- This pin stands out from a robot's lower arm and carries the eye of a spring balancer. Datum: the arm's face; z outward.
- Arm: bore 45 mm H7, 61 mm deep, with a 0.8 mm lead-in at its mouth and an M12 thread on the same axis below it.
- Roller bearing in the eye: 30 mm bore, from z = 16 to 36.
- A lip seal for a 38 mm shaft sits between z = 6 and 13.
- A cap outside the bearing must clamp its inner ring against the pin, and one M12 screw must hold cap, ring and pin to the arm.
- The eye pulls across the pin with 20 to 36 kN each stroke, and 38 kN in an overrun. The pull's direction swings as the arm moves.
- Quantity: 2,000 a year.

A cantilevered pin under a swinging 38 kN fails by fatigue at its steps, so those set the form. The load acts at z = 26. At the 30 mm bearing seat's root the lever is 10 mm: 380 Nm, or 149 MPa with the screw hole taken off. At the collar the 38 mm section has a 20 mm lever where its fillet ends: 760 Nm and 143 MPa. The two are nearly equal, and quenched and tempered 42CrMo4 suits both, but only with rounded corners.

The collar corner gets a 3 mm fillet. It ends at z = 6, just where the seal begins.

Two more corners would start a crack if they were left sharp. The bearing seat's root at z = 16 gets a 0.8 mm fillet, which clears the bearing's 1 mm chamfer and holds the peak to about 2.2 × 149 = 330 MPa. The corner under the collar, where 988 Nm gives 111 MPa, gets 0.6 mm, which clears the bore's 0.8 mm lead-in.

The shank is 60 mm long and ground to 45.06 mm, a press fit, so the pin can't rock in its bore. A 52 mm collar stops it on the arm's face.

A 13.5 mm hole runs right through for the M12 screw. The pin ends at z = 35.5, half a millimetre inside the bearing, so the cap presses on the ring and not on the pin.

All of it is round, so it is turned from bar at both ends and ground on the seats.

The part in build123d (millimetres):

```python
"""Rod pin."""

import math
from collections import namedtuple
from build123d import *

UP, DOWN, FORE, AFT, LEFT, RIGHT = (Vector(v) for v in ((0, 0, 1), (0, 0, -1), (1, 0, 0), (-1, 0, 0), (0, 1, 0), (0, -1, 0)))
Seat = namedtuple("Seat", "name at out d height cored mouth island", defaults=(0, 0, 0))  # cored: what is open already; mouth: where the lead-in is; island: what stays in the middle
Flat = namedtuple("Flat", "name at out size height")
Groove = namedtuple("Groove", "name at out d width")  # in the wall of a bore
Holes = namedtuple("Holes", "name at out d depth kind sink pitch", defaults=("clear", None, None))  # kind: clear, blind, tap or ream; sink: counterbore


def corners(a, b):
    return [(a, b), (-a, b), (-a, -b), (a, -b)]


LEAD_IN = 0.8
TIGHT = 0.04
JOURNAL = 0.014
PITCH = {3: 0.5, 4: 0.7, 5: 0.8, 6: 1, 8: 1.25, 10: 1.5, 12: 1.75, 16: 2, 20: 2.5, 24: 3}
CLEAR = {3: 3.4, 4: 4.5, 5: 5.5, 6: 6.6, 8: 9, 10: 11, 12: 13.5, 16: 17.5}
DRILL_POINT = 0.182
JIG_POINT = 0.3
Bearing = namedtuple("Bearing", "bore outside width")
EYE_BEARING = Bearing(30, 62, 20)
INNER_EYE_SEAL = Bearing(38, 55, 7)
TRUNNION = (-360, -192, 632)
LUG_FACE = -166
PIN_SHANK = 45
PIN_DEPTH = 60


def facing(at, out):
    return Plane(at, x_dir=out.cross(LEFT if out.X else FORE).cross(out), z_dir=out)


def contour(points):
    """A closed wire through (u, v) or (u, v, corner radius)."""
    flat, legs = [Vector(p[0], p[1]) for p in points], []
    for k, (p, here) in enumerate(zip(points, flat)):
        if len(p) < 3:
            legs.append([here])
            continue
        a, b = (flat[k - 1] - here).normalized(), (flat[(k + 1) % len(flat)] - here).normalized()
        half = math.acos(a.dot(b)) / 2
        legs.append([here + a * (p[2] / math.tan(half)), here + (a + b).normalized() * (p[2] / math.sin(half) - p[2]), here + b * (p[2] / math.tan(half))])
    return Wire([edge for leg, onward in zip(legs, legs[1:] + legs[:1]) for edge in ([Edge.make_three_point_arc(*leg)] if len(leg) > 1 else []) + [Edge.make_line(leg[-1], onward[0])]])


def turned(profile, plane=Plane.XY):
    """(radius, height[, corner radius]) revolved about the plane's normal."""
    with BuildPart() as body:
        revolve(Plane(plane.origin, x_dir=plane.x_dir, z_dir=-plane.y_dir) * Face(contour(profile)), Axis(plane.origin, plane.z_dir))
    return body.part


def sleeve(bore, outside, start, end, plane=Plane.XY):
    return turned([(bore / 2, start), (outside / 2, start), (outside / 2, end), (bore / 2, end)], plane)


def prism(plane, wire, start, end):
    with BuildPart() as body:
        extrude(plane.offset(start) * Face(wire), end - start, dir=plane.z_dir)
    return body.part


def drilled(holes):
    """Drill diameter and depth for a set of holes."""
    if holes.kind == "tap":
        pitch = holes.pitch or PITCH[holes.d]
        return round(holes.d - pitch + 0.01, 1), holes.depth + 2.5 * pitch
    return (holes.d - 0.2, holes.depth + 0.5) if holes.kind == "ream" else (holes.d, holes.depth)


def cutters(feature):
    """The metal that a machined feature takes away."""
    if isinstance(feature, Flat):
        return [prism(facing(feature.at, feature.out), contour(corners(feature.size[0] / 2, feature.size[1] / 2)), 0, feature.height + 0.5)]
    if isinstance(feature, Groove):
        return [sleeve(0, feature.d, 0, feature.width, facing(feature.at, feature.out))]
    r = feature.d / 2
    if isinstance(feature, Seat):
        top = feature.height + 0.5
        wall = [(r, feature.mouth - LEAD_IN), (r + LEAD_IN + 0.5, feature.mouth + 0.5)] if feature.mouth else [(r, top)]
        return [turned([(feature.island / 2, 0), (r, 0), *wall, (feature.island / 2, wall[-1][1])], facing(feature.at, feature.out))]
    drill, deep = drilled(feature)
    point = 0 if feature.kind == "clear" else drill * (JIG_POINT if feature.kind == "blind" or max(map(abs, feature.out)) < 1 else DRILL_POINT)
    mouth = [(feature.sink[0] / 2, 2), (feature.sink[0] / 2, -feature.sink[1]), (r, -feature.sink[1])] if feature.sink else [(r, 2)]
    foot = [(r, -feature.depth), (drill / 2, -feature.depth)] if drill < feature.d else []
    tool = turned([(0, 2), *mouth, *foot, (drill / 2, -deep), (0, -deep - point)])
    return [facing(p, feature.out).location * tool for p in feature.at]


def machine(*features):
    """Cuts faces, seats and holes out of the part that is being built."""
    add([tool for feature in features for tool in cutters(feature)], mode=Mode.SUBTRACT, clean=False)


def stepped(*steps):
    """Half section of a solid shaft: the first height, then (diameter, up to) for each step; both ends have a lead-in."""
    points = [p for (_, start), (d, end) in zip(((0, steps[0]), *steps[1:]), steps[1:]) for p in ((d / 2, start), (d / 2, end))]
    (r0, z0), (r1, z1) = points[0], points[-1]
    return [(0, z0), (r0 - LEAD_IN, z0), (r0, z0 + LEAD_IN), *points[1:-1], (r1, z1 - LEAD_IN), (r1 - LEAD_IN, z1), (0, z1)]


PIN_SHOULDER = LUG_FACE - TRUNNION[1] - EYE_BEARING.width / 2
PIN_END = PIN_SHOULDER + EYE_BEARING.width
ROD_PIN_SECTION = stepped(-PIN_DEPTH, (PIN_SHANK + 1.5 * TIGHT, 0), (52, 3), (INNER_EYE_SEAL.bore, PIN_SHOULDER), (EYE_BEARING.bore + JOURNAL, PIN_END - 0.5))
PIN_FILLET = 3  # at the collar, where the balancer's pull bends the pin to and fro
SEAT_FILLET, SHANK_FILLET = 0.8, 0.6  # at the bearing seat's root and under the collar; they clear the bearing's chamfer and the bore's lead-in
PIN_HOLE = Holes("cap screw", [Vector(0, 0, PIN_END - 0.5)], UP, CLEAR[12], PIN_END + PIN_DEPTH)

with BuildPart() as pin:
    add(turned(ROD_PIN_SECTION))
    fillet(pin.edges().filter_by(GeomType.CIRCLE).filter_by(lambda e: math.isclose(2 * e.radius, INNER_EYE_SEAL.bore)).sort_by(Axis.Z)[0], PIN_FILLET)
    fillet(pin.edges().filter_by(GeomType.CIRCLE).filter_by(lambda e: math.isclose(2 * e.radius, EYE_BEARING.bore + JOURNAL)).sort_by(Axis.Z)[0], SEAT_FILLET)
    fillet(pin.edges().filter_by(GeomType.CIRCLE).filter_by(lambda e: math.isclose(2 * e.radius, PIN_SHANK + 1.5 * TIGHT)).sort_by(Axis.Z)[-1], SHANK_FILLET)
    machine(PIN_HOLE)

result = pin.part
```
